- Job: keep fingers off a pool robot's pump when its lid is open, and lead the flow up into the lid when it is shut.
- Datum: pump axis, and the top of the deck at z = 0 (mm).
- Deck: round flow passage of Ø78; two screw bosses for 2.9 screws on the y axis, 48 either side of the pump axis.
- Impeller below: hub Ø36, rising to z = 1; its central screw head ends at z = 9.6. Turns at 2,800 rpm.
- Lid, when shut: floor at z = 8 with a hole of Ø79; free room above the hole to z = 20.
- Flow: about 215 L/min upward.
- No rod of 5.5 may pass.
- Air must not stay trapped under it when the robot sinks.
- Chlorinated or salted water, 5 to 35 °C; 20,000 a year.

A 5.5 mm rod sets the grid. Two rings and eight bars stand between an outer wall and a central cap, and the slots are 4.8 mm wide at the deck, opening to just over 4.9 mm with the draft. They leave about 25 cm² open, so 215 L/min passes at 1.4 m/s.

The hub and its screw turn above the deck, so the middle is a closed cap: Ø39 inside against a hub of 36, and 2.4 mm above the screw head. It pokes through the hole in the lid's floor. A hole of 3 mm in its roof lets the air out.

The outer wall starts at the passage's Ø78 and ends 0.6 mm below the lid's floor. Its outside, Ø83, is wider than the lid's hole, so little of the flow escapes sideways.

Glass-filled PBT keeps thin bars stiff and takes up little water. The grid is injection moulded, with all openings along the draw and no slides. Two ears, 2.5 mm thick, take the screws.

The part in build123d (millimetres):

```python
"""Impeller guard. Leads the flow up to the lid. Its slots, under 5 wide, stop a child's finger, and its cap covers the hub.

The pump's axis is at x = y = 0, and the top of the deck lies at z = 169 here, not at 0."""

import math
from build123d import *

SIDES = (1, -1)
DRAFT = 0.75
WALL = 2.5
HULL_WALL = 4


def polar(r, angle, centre=(0, 0)):
    return (centre[0] + r * math.cos(math.radians(angle)), centre[1] + r * math.sin(math.radians(angle)))


def lean(height, draft=DRAFT):
    return height * math.tan(math.radians(draft))


SMALL = (2.9, 9.5, 2.3, 3.3, 6)
CLEAR = 3
DECK_Z = 165
DECK_TOP = DECK_Z + HULL_WALL
LINER_Z = 177
PUMP_Y = -68
IMPELLER_D = 76
IMPELLER_HUB_D = 36
SHROUD_D = IMPELLER_D + 2
GUARD_BARS = 8
GUARD_RINGS = 2
GUARD_TOP = 183
GUARD_SCREWS = [(0, PUMP_Y + s * 48) for s in SIDES]


def disc(d):
    return Face(Wire.make_circle(d / 2))


def oblong(w, h, r=0):
    with BuildSketch() as s:
        RectangleRounded(w, h, r) if r else Rectangle(w, h)
    return s.face()


def span(x0, x1, y0, y1, r=0):
    return oblong(x1 - x0, y1 - y0, r).translate(((x0 + x1) / 2, (y0 + y1) / 2, 0))


def drawn(outline, start, end, draft=DRAFT):
    """The outline drawn from height start to end, narrowing by the draft."""
    base = outline.translate((0, 0, start))
    if not draft:
        return Solid.extrude(base, (0, 0, end - start))
    tip = base.outer_wire().offset_2d(-lean(abs(end - start), draft), kind=Kind.INTERSECTION)
    return Solid.make_loft([base.outer_wire(), tip.translate((0, 0, end - start))], ruled=True)


def pad(outline, start, end, at=((0, 0),), on=Plane.XY, draft=DRAFT, mode=Mode.ADD):
    """A drafted extrusion at each place (x, y or x, y, turn) on the plane."""
    solid = drawn(outline, start, end, draft)
    add([solid.moved(on.location * Location((p[0], p[1], 0), p[2] if len(p) > 2 else 0)) for p in at], mode=mode)


def pocket(outline, start, end, at=((0, 0),), on=Plane.XY, draft=DRAFT):
    pad(outline, start, end, at, on, draft, Mode.SUBTRACT)


def hole(d, start, end, at=((0, 0),), on=Plane.XY):
    pocket(disc(d), start, end, at, on, 0)


def round_off(part, z, r):
    """Fillets the outer edges of the faces that lie at height z."""
    fillet([e for f in part.faces().filter_by(Plane.XY) if abs(f.center().Z - z) < 1e-4 for e in f.outer_wire().edges()], r)


def is_inside_corner(edge, face, other):
    """Whether the other face rises sharply from this one at the edge, which runs as it does in this face."""
    at = edge @ 0.5
    return face.normal_at(at).cross(edge % 0.5).dot(other.normal_at(at)) > 0.5


def round_in(part, r, where=lambda at: True, among=Select.LAST):
    """Fillets the inside corners that the last feature has left."""
    sides = {edge: [] for edge in part.edges(among) if where(edge @ 0.5)}
    for face in part.faces():
        for edge in face.edges():
            sides.get(edge, []).append((edge, face))
    fillet([edge for (edge, face), (_, other) in (pair for pair in sides.values() if len(pair) == 2) if is_inside_corner(edge, face, other)], r)


def level(z):
    return lambda at: abs(at.Z - z) < 1e-3


def spokes(count, r=0, first=0):
    return [(*polar(r, a), a) for a in (first + 360 * k / count for k in range(count))]


top, eye, ring_t = LINER_Z - 0.6, IMPELLER_HUB_D + 3, 1.6
step = (SHROUD_D - eye - 4 + 2 * ring_t) / (GUARD_RINGS + 1)
with BuildPart() as p:
    pad(oblong(12, 2 * (GUARD_SCREWS[0][1] - PUMP_Y) + 10, 5), DECK_TOP, DECK_TOP + WALL)
    pad(disc(SHROUD_D + 2 * WALL), DECK_TOP, top)
    pocket(disc(SHROUD_D), DECK_TOP, top, draft=-DRAFT)
    for k in range(1, GUARD_RINGS + 1):
        pad(disc(SHROUD_D - k * step + 2 * ring_t), DECK_TOP, top - 1)
        pocket(disc(SHROUD_D - k * step), DECK_TOP, top, draft=-DRAFT)
    pad(span(eye / 2, SHROUD_D / 2 + 1, -0.9, 0.9), DECK_TOP, top - 1, spokes(GUARD_BARS))
    pad(disc(eye + 4), DECK_TOP, GUARD_TOP)
    round_off(p, GUARD_TOP, 2.5)
    pocket(disc(eye), DECK_TOP, GUARD_TOP - 2)
    round_in(p, 1, level(GUARD_TOP - 2))
    hole(3, GUARD_TOP - 2, GUARD_TOP, [(10, 0)])  # lets the air out
    hole(SMALL[CLEAR], DECK_TOP, top, [(0, y - PUMP_Y) for _, y in GUARD_SCREWS])

result = p.part
```
